- Closes the rear of a servo motor, holds the shaft's locating bearing and carries the encoder. 12,000 a year.
- Datum: the seam to the frame, z forward, y up.
- Frame: 100 mm square with 17 mm corner recesses, bore 92.4. M5 tie screws at (-44, 27) and each quarter turn on. The joint must be watertight; this part's flat face also shuts an earth well in the frame at (-25.9, 44.9), on an O-ring of 8 mm outside.
- Bearing 6202 (35 outside, 11 wide): rear face at z = -4.5. Its outer ring is clamped from the front by a plate with M3 screws at (±21.2, 0).
- A rotating 20 mm hub passes out rearward, and widens to 23 mm at z = -8.8.
- Encoder, on the rear face at z = -7: centred on a 28 mm diameter, M2 screws at radius 19.7 (90°, 210°, 330°), a 2 mm peg at (0, -19.4).
- Encoder cap: M3 screws at (±19.2, ±19.2), same face.
- Beyond 28 mm radius, live leads and pins lie from z = 4.7 forward.
- Loads: 185 N radial; 240 N rearward or 60 N forward. Near 100 °C.

One piece has to join a plate, a bearing hub and many screw bosses, so it is die cast in A380 and turned only at its fits and joint faces.

The plate is 7 mm thick at the seam, with a 5 mm web inside and diagonal ribs. A 4.5 mm spigot of 92.38 mm centres it in the frame and carries an O-ring gland.

The bearing seat is 35.01 mm. The hub ends at z = 6.25, so the ring stands 0.25 mm proud and the clamp plate bears on the ring, not on the hub. A 30 mm relief in the shoulder keeps the casting off everything but the outer ring. The 21 mm hole clears the rotating hub by 0.5 mm a side.

The M3 cap holes are drilled about 7.5 mm deep, more than the web. Pads raise the metal there to 9.5 mm, so the holes stay blind and let no water in. A 28 mm boss, 1.5 mm high, centres the encoder.

The part in build123d (millimetres):

```python
"""Rear bracket, drawn from its seam to the frame.

Sizes that end in _Z are counted from the motor's mounting face, 76.5 mm forward of that seam.
"""

import math
from build123d import *

SQUARE = 100
RECESS = 17  # corner recesses, for the mounting bolts and their key
RECESS_R = 8
LOBE_R = 3.5
FRONT_SEAM_Z = -11.5
FRAME_LENGTH = 65
REAR_SEAM_Z = FRONT_SEAM_Z - FRAME_LENGTH
PRY_NOTCH = (4, 6.4, 0.8)  # across the edge, along it, deep
TIE_AT = (-44, 27)  # and three more, each a quarter turn on
TIE_HOLE = 5.5
TIE_SEAT_D, TIE_SEAT_DEPTH = 10.2, 2.8  # the spring washer lies in it
STOCK = 0.5  # on machined faces
DRAFT_OUT, DRAFT_IN = 1.5, 3.2
WEB, ROOT_R = 5, 0.6
SPIGOT_LENGTH, SPIGOT_INSIDE = 4.5, 85
SPIGOT_PLAY = 0.02  # H6/h6, with the stack in the frame
GLAND_LAND, GLAND_WIDTH, GLAND_DEPTH = 0.8, 2, 1.2
LEAD_IN = 0.5
REAR_BEARING = (15, 35, 11, 21.4, 0.6)
REAR_BEARING_Z = -81
SEAT_PLAY = 0.01
REAR_BORE = 92.4
BRACKET_THICK, BRACKET_EDGE_R = 7, 0.8
RETAINER_Z, RETAINER_NIP = REAR_BEARING_Z + REAR_BEARING[2], 0.25  # the outer ring stands proud of its hub, so the retainer clamps it
REAR_HUB_D, REAR_HUB_HIGH = 44, RETAINER_Z - RETAINER_NIP - REAR_SEAM_Z
RING_RELIEF_D, RING_RELIEF = 30, 0.5  # the shoulder bears on the outer ring only
HUB_HOLE, BOSS_D, BOSS_HIGH = 21, 28, 1.5  # a press sleeve reaches the bearing's inner ring through this hole
RIB_WIDE, RIB_TOP, PAD_WIDE, PAD_TOP = 3, 0.3, 7, 2.5
RETAINER_AT = 21.2
LUG_D = 8.5
RETAINER_SCREW = (3, 8)
PITCH = {2: 0.4, 2.5: 0.45, 3: 0.5, 5: 0.8}
CAP_TAP = 6
BASE_TAP = 5
RETAINER_TAP = 6
TAP_ROOM = 1  # drilled beyond the thread
DRILL_POINT = 140
BASE_POST_AT = 19.7
BASE_POST_ANGLES = (90, 210, 330)
BASE_SCREW = (2, 20)
BASE_PEG_HOLE = 2.1
BASE_PEG_LONG = 1.5
BASE_PEG_AT = (0, -19.4)
CAP_SCREW_AT = 19.2
CAP_SCREW = (3, 10)


def polar(radius, degrees):
    return radius * math.cos(math.radians(degrees)), radius * math.sin(math.radians(degrees))


def turned(point, degrees):
    cos, sin = polar(1, degrees)
    return point[0] * cos - point[1] * sin, point[0] * sin + point[1] * cos


TIES = [turned(TIE_AT, 90 * k) for k in range(4)]
CAP_SCREWS = [turned((CAP_SCREW_AT, CAP_SCREW_AT), 90 * k) for k in range(4)]
RETAINER_SCREWS = [(RETAINER_AT, 0), (-RETAINER_AT, 0)]
BASE_POSTS = [polar(BASE_POST_AT, a) for a in BASE_POST_ANGLES]


def cross_corners(width, notch, outer_r, inner_r):
    """Corners (x, y, radius) of a square with a recess in each corner, counterclockwise."""
    far, near = width / 2, width / 2 - notch
    quarter = [((far, near), outer_r), ((near, near), inner_r), ((near, far), outer_r)]
    return [(*turned(point, 90 * k), radius) for k in range(4) for point, radius in quarter]


BODY_CORNERS = cross_corners(SQUARE, RECESS, LOBE_R, RECESS_R)


def rounded_outline(corners):
    with BuildSketch(mode=Mode.PRIVATE) as outline:
        Polygon(*[corner[:2] for corner in corners], align=None)
        for x, y, radius in corners:
            fillet(outline.vertices().sort_by_distance((x, y, 0))[0], radius)
    return outline.sketch


def revolved(profile):
    """A body of revolution about z, from points (radius, z)."""
    with BuildPart(mode=Mode.PRIVATE) as body:
        with BuildSketch(Plane.XZ):
            Polygon(*profile, align=None)
        revolve(axis=Axis.Z)
    return body.part


def facing_back(z):
    """A plane across the axis, with y up, whose normal points rearward."""
    return Plane((0, 0, z), x_dir=(-1, 0, 0), z_dir=(0, 0, -1))


def edges_at(builder, z):
    return builder.edges().filter_by(Plane.XY).filter_by_position(Axis.Z, z - 0.01, z + 0.01)


def drill_depth(size, thread, room=TAP_ROOM, point=DRILL_POINT):
    """How deep the tap drill's point goes for a blind thread."""
    return thread + room + (size - PITCH[size]) / 2 / math.tan(math.radians(point / 2))


def blind_thread(size, thread, room=TAP_ROOM, point=DRILL_POINT):
    """A tapped hole that goes down from z = 0."""
    core = (size - PITCH[size]) / 2
    return revolved([(0, 0), (size / 2, 0), (size / 2, -thread), (core, -thread), (core, -thread - room), (0, -drill_depth(size, thread, room, point))])


def blind_hole(d, deep):
    """A drilled hole that goes down from z = 0, and its point."""
    return revolved([(0, 0), (d / 2, 0), (d / 2, -deep), (0, -deep - d / 2 / math.tan(math.radians(DRILL_POINT / 2)))])


def spigot_profile(bore, seam, way):
    """Points (radius, z) of a spigot with its O-ring gland, from the seam to its end."""
    r, floor = (bore - SPIGOT_PLAY) / 2, bore / 2 - GLAND_DEPTH
    steps = [(r, 0), (r, GLAND_LAND), (floor, GLAND_LAND), (floor, GLAND_LAND + GLAND_WIDTH), (r, GLAND_LAND + GLAND_WIDTH),
             (r, SPIGOT_LENGTH - LEAD_IN), (r - LEAD_IN, SPIGOT_LENGTH)]
    return [(radius, seam + way * along) for radius, along in steps]


BRACKET_FLOOR = WEB - BRACKET_THICK
REAR_SEAT_FLOOR = REAR_BEARING_Z - REAR_SEAM_Z


def bracket_casting():
    """z = 0 is the seam to the frame."""
    back, top, rim = -BRACKET_THICK - STOCK, SPIGOT_LENGTH + STOCK, SPIGOT_INSIDE / 2
    with BuildPart() as casting:
        with BuildSketch(facing_back(STOCK)):
            add(rounded_outline(BODY_CORNERS))
        extrude(amount=STOCK - back, taper=DRAFT_OUT)
        fillet(casting.faces().sort_by(Axis.Z)[0].edges(), BRACKET_EDGE_R + STOCK)
        with BuildSketch(Plane.XY.offset(back)):
            Circle(BOSS_D / 2 + STOCK)
        extrude(amount=-BOSS_HIGH)
        with BuildSketch(Plane.XY.offset(STOCK)):
            Circle(REAR_BORE / 2 + STOCK)
        extrude(amount=SPIGOT_LENGTH, taper=DRAFT_IN)
        lean = (top - BRACKET_FLOOR) * math.tan(math.radians(DRAFT_IN))
        add(revolved([(0, top), (rim, top), (rim - lean, BRACKET_FLOOR + 1), (rim - lean - 1, BRACKET_FLOOR), (0, BRACKET_FLOOR)]), mode=Mode.SUBTRACT)
        # bearing hub with its lugs, pads for the cap's screws, and ribs
        with BuildSketch(Plane.XY.offset(BRACKET_FLOOR)) as hub:
            Circle(REAR_HUB_D / 2 + STOCK)
            with Locations(*RETAINER_SCREWS):
                Circle(LUG_D / 2 + STOCK)
            fillet(hub.vertices().filter_by(lambda v: abs(v.Y) > 1), 2)
        extrude(amount=REAR_HUB_HIGH + STOCK - BRACKET_FLOOR, taper=DRAFT_IN)
        for angle in (45, -45):
            with BuildSketch(Plane.XY.offset(BRACKET_FLOOR)):
                SlotCenterToCenter(2 * math.hypot(*CAP_SCREWS[0]), PAD_WIDE, rotation=angle)
            extrude(amount=PAD_TOP - BRACKET_FLOOR, taper=DRAFT_IN)
            with BuildSketch(Plane.XY.offset(BRACKET_FLOOR)):
                Rectangle(SPIGOT_INSIDE + 2, RIB_WIDE, rotation=angle)
            extrude(amount=RIB_TOP - BRACKET_FLOOR, taper=DRAFT_IN)
        fillet(edges_at(casting, BRACKET_FLOOR), ROOT_R)
        seat, hole, end, low = REAR_BEARING[1] / 2 - 0.3, HUB_HOLE / 2 - STOCK, REAR_HUB_HIGH + STOCK, back - BOSS_HIGH
        add(revolved([(0, end), (seat, end), (seat - 0.6, REAR_SEAT_FLOOR + STOCK), (hole, REAR_SEAT_FLOOR + STOCK), (hole - 0.4, low), (0, low)]), mode=Mode.SUBTRACT)
        with Locations(*[(side * SQUARE / 2, 0, 0) for side in (-1, 1)]):
            Box(*PRY_NOTCH[:2], 2 * PRY_NOTCH[2], mode=Mode.SUBTRACT)
    return casting.part


seat, hole, boss, back = (REAR_BEARING[1] + SEAT_PLAY) / 2, HUB_HOLE / 2, BOSS_D / 2, -BRACKET_THICK
relief, step = REAR_SEAT_FLOOR - RING_RELIEF, RETAINER_AT + LUG_D
with BuildPart() as bracket:
    add(bracket_casting())
    add(revolved([(SQUARE, 0), *spigot_profile(REAR_BORE, 0, 1), (step, SPIGOT_LENGTH), (step, REAR_HUB_HIGH), (seat + LEAD_IN, REAR_HUB_HIGH),
                  (seat, REAR_HUB_HIGH - LEAD_IN), (seat, REAR_SEAT_FLOOR), (RING_RELIEF_D / 2, REAR_SEAT_FLOOR), (RING_RELIEF_D / 2, relief), (hole, relief),
                  (hole, back - BOSS_HIGH), (boss - 0.3, back - BOSS_HIGH), (boss, back - BOSS_HIGH + 0.3), (boss, back), (SQUARE, back)]), mode=Mode.INTERSECT)
    with Locations(*[Location((x, y, back), (180, 0, 0)) for x, y in TIES]):
        CounterBoreHole(TIE_HOLE / 2, TIE_SEAT_D / 2, TIE_SEAT_DEPTH, SQUARE)
    for places, hole_shape in ((CAP_SCREWS, blind_thread(CAP_SCREW[0], CAP_TAP)), (BASE_POSTS, blind_thread(BASE_SCREW[0], BASE_TAP)),
                               ([BASE_PEG_AT], blind_hole(BASE_PEG_HOLE, BASE_PEG_LONG + STOCK))):
        with Locations(*[Location((x, y, back), (180, 0, 0)) for x, y in places]):
            add(hole_shape, mode=Mode.SUBTRACT)
    retainer_thread = blind_thread(RETAINER_SCREW[0], RETAINER_TAP)
    with Locations(*[(x, y, REAR_HUB_HIGH) for x, y in RETAINER_SCREWS]):
        add(retainer_thread, mode=Mode.SUBTRACT)

result = bracket.part
```
